This plate is the foot of a small desktop robot arm and also carries its controller; 2,000 are needed a year, for dry indoor use, within 160 x 110 mm. Measured from the middle of the arm's turning servo, with x to the rear, four M3 posts stand at (±21, ±21) mm and hold a 49 mm square servo plate above; the servo's 22.6 x 12 mm case lies along x, hangs down through this plate's level, and its lead leaves there at the rear end. The controller's M3 screws are at (92.5, -21.0), (44.2, -19.8), (87.4, 31.0) and (59.4, 31.0) mm, and stick-on feet 10 mm across go at the corners, as far apart as possible, because the loaded arm tilts the base with about 0.1 N m to the front or either side.

The plate has to pass a servo, hold posts and a board, and spread the feet. I cut it from 3 mm cast acrylic on a laser, which makes the outline and every hole in one setting.

At 143 x 95 mm it has room for the board behind the servo. The 10 mm corners let the feet sit almost at the edges, with their rims about 47 mm from the centre line.

The servo's window is a 49 mm square turned 45 degrees. Set straight, it would swallow the post holes at ±21 mm; turned, it leaves 3.6 mm of sheet beside each. Its rear corner gives the lead 22 mm in which to bend upward. The window has the servo plate's size, so the piece that drops out can become that plate.

All eight screw holes are 3.2 mm, free for M3. The four board holes can also screw the base to a bench.

The part in FreeCAD (millimetres):

```python
"""Base plate."""

import FreeCAD as App
import Part
from FreeCAD import Vector

T = 3.0  # cast acrylic sheet, bought between 2.9 and 3.1
RUN_D = 3.2  # an M3 screw passes or runs here
CORNER_R = 3.0
BASE_L, BASE_W, BASE_R, BASE_NOSE = 143.0, 95.0, 10.0, 41.0  # nose: front edge to the middle of the window
PLATE_SIDE, POST_PITCH = 49.0, 42.0  # the base's window has the servo plate's size
UNO_HOLES = [(13.97, 2.54), (15.24, 50.8), (66.04, 7.62), (66.04, 35.56)]  # Arduino Uno R3, from the board's corner; M3 screws can hold the base down through them too
UNO_CORNER = (95.0, -35.0)  # from the middle of the window; the board lies across the base, its sockets to the left


def rounded_plate(length, width, radius, corner):
    box = Part.makeBox(length, width, T, corner)
    return box.makeFillet(radius, [e for e in box.Edges if e.BoundBox.ZLength > T / 2])


def holes(diameter, *places):
    return Part.makeCompound([Part.makeCylinder(diameter / 2, T, Vector(x, y, 0)) for x, y in places])


plate = rounded_plate(BASE_L, BASE_W, BASE_R, Vector(-BASE_NOSE, -BASE_W / 2, 0))

window = rounded_plate(PLATE_SIDE, PLATE_SIDE, CORNER_R, Vector(-PLATE_SIDE / 2, -PLATE_SIDE / 2, 0))
window.rotate(Vector(0, 0, 0), Vector(0, 0, 1), 45)

p = POST_PITCH / 2
post_holes = holes(RUN_D, (-p, -p), (-p, p), (p, -p), (p, p))

uno_holes = holes(RUN_D, *UNO_HOLES)
uno_holes.Placement = App.Placement(Vector(*UNO_CORNER, 0), App.Rotation(Vector(0, 0, 1), 90))

result = plate.cut(window).cut(post_holes).cut(uno_holes)
Part.show(result)
```
